When a circuit breaker trips, a spring returns its handle to OFF and straightens the toggle again. It sits round the handle's axle and pushes on a peg of the toggle's link. Positions are (x, y) in mm from the axle; z runs across the pole.

- Room for the spring: between a 3.9 hub and a bore of 7.4 (6.4 beyond z = 5), up to z = 6.6; open for the legs beside the link's peg from z = 2.2, where the opening turns with the handle, and towards the fixed support beyond z = 5
- Link's peg: 1.2 diameter, z 3 to 6.4; at (−6.7, −1.6) when ON and (1.8, −6.1) when OFF, about 90° further round the axle
- Fixed support: a plastic sleeve, 4.5 diameter, at (10.2, −2.8), free up to z = 6
- Torque about the axle: about 8 N mm at ON, since the finger works against it, and at least 3 N mm left at OFF
- 2,000,000 a year

The torque has to last over 90° in a ring-shaped space, which suits a torsion spring bent from wire.

Wire of 0.4 mm in about five turns, 5 mm in mean diameter, fits the space. Counting the legs as 0.4 turn more, its rate is 206,000 × 0.4⁴ / (64 × 5 × 5.5) = 3.0 N mm per radian. So 8 N mm at ON takes about 150° of wind-up. The 60° left at OFF still give 3 N mm.

The stress at ON is 32 × 8 / (π × 0.4³), about 1,270 MPa, which calls for spring steel.

Winding up closes the coils. At ON they are 4.6 mm inside, 0.7 mm wider than the hub, so they don't bind on it, though the legs' forces of 1.3 and 0.9 N press them against one side of it. The program draws the spring in this state. It has to be made in its unloaded shape: about 4.7 turns, 5.4 mm in mean diameter, with the peg's leg about 150° further round, the way the handle turns to OFF. The legs are straight, so the link's peg can slide along one as the handle turns. They are 8 and 10.3 mm long, and run about 2 and 1 mm past their contact points.

CAD program (build123d, mm):

```python
"""Handle spring, drawn as fitted at ON, wound up by about 150 degrees: not the shape in which it is made.
The origin is on the axle, at the brief's z = 3.35."""

from math import asin, atan2, cos, degrees, radians, sin
from build123d import *

def polar(length, angle):
    return Vector(length * cos(radians(angle)), length * sin(radians(angle)))


def bearing(way):
    return degrees(atan2(way.Y, way.X)) % 360


RIVETS = [Vector(-25.7, 46), Vector(10.2, 60.5), Vector(-24.3, 16), Vector(24, 20.3)]
AXLE = Vector(0, 63.3)
CRANK_R = 7.2
CRANK_ANGLE = 202
LINK_ANGLE = 222
CRANK = AXLE + polar(CRANK_R, CRANK_ANGLE)
LINK_PEG = polar(1.1, -130)
LINK_PEG_D = 1.2
HANDLE_SPRING = (AXLE, 3.35, 2.5, 0.4, 0.45, 5, (CRANK + LINK_PEG.rotate(Axis.Z, LINK_ANGLE), LINK_PEG_D, 8), (RIVETS[1], 4.5, 10.3))


def disc(d, at=(0, 0)):
    return Face(Wire.make_circle(d / 2, Plane(Vector(at))))


def wire(path, d):
    sweep(Plane(path @ 0, z_dir=path % 0) * disc(d), path)


def coils(radius, pitch, start, angle, centre=Vector()):
    """Right-handed turns about z from the bearing start, as tangent arcs that are level at both ends. Gives the two ends."""
    steps = 2 * round(angle / 90)
    rises = [0, 0.75, *range(2, steps - 1), steps - 0.75, steps]  # eased into the pitch and out of it
    points = [centre + polar(radius, start + angle * k / steps) + (0, 0, pitch * angle / 360 * rise / steps) for k, rise in enumerate(rises)]
    way = polar(1, start + 90)
    for a, b in zip(points, points[1:]):
        way = TangentArc(a, b, tangent=way) % 1
    return points[0], points[-1]


def spring_legs(centre, w, radius, d, pitch, turns, moving, fixed):
    """The bearing at which a torsion spring's coils begin, the angle that they run through, and its two tips."""
    first, last = (bearing(peg - centre) + side * degrees(asin((radius + (d + peg_d) / 2) / (peg - centre).length))
                   for side, (peg, peg_d, _) in ((-1, moving), (1, fixed)))
    angle = 360 * turns + (last - first - 180) % 360
    rise = pitch * angle / 360
    tips = [polar(radius, first + 90) + polar(moving[2], first), polar(radius, last - 90) + polar(fixed[2], last) + (0, 0, rise)]
    return first + 90, angle, tips


sizes = HANDLE_SPRING

radius, d, pitch = sizes[2:5]
start, angle, tips = spring_legs(*sizes)
with BuildPart() as spring:
    with BuildLine() as path:
        first, last = coils(radius, pitch, start, angle)
        Line(tips[0], first)
        Line(last, tips[1])
    wire(path.wire(), d)

result = spring.part
```
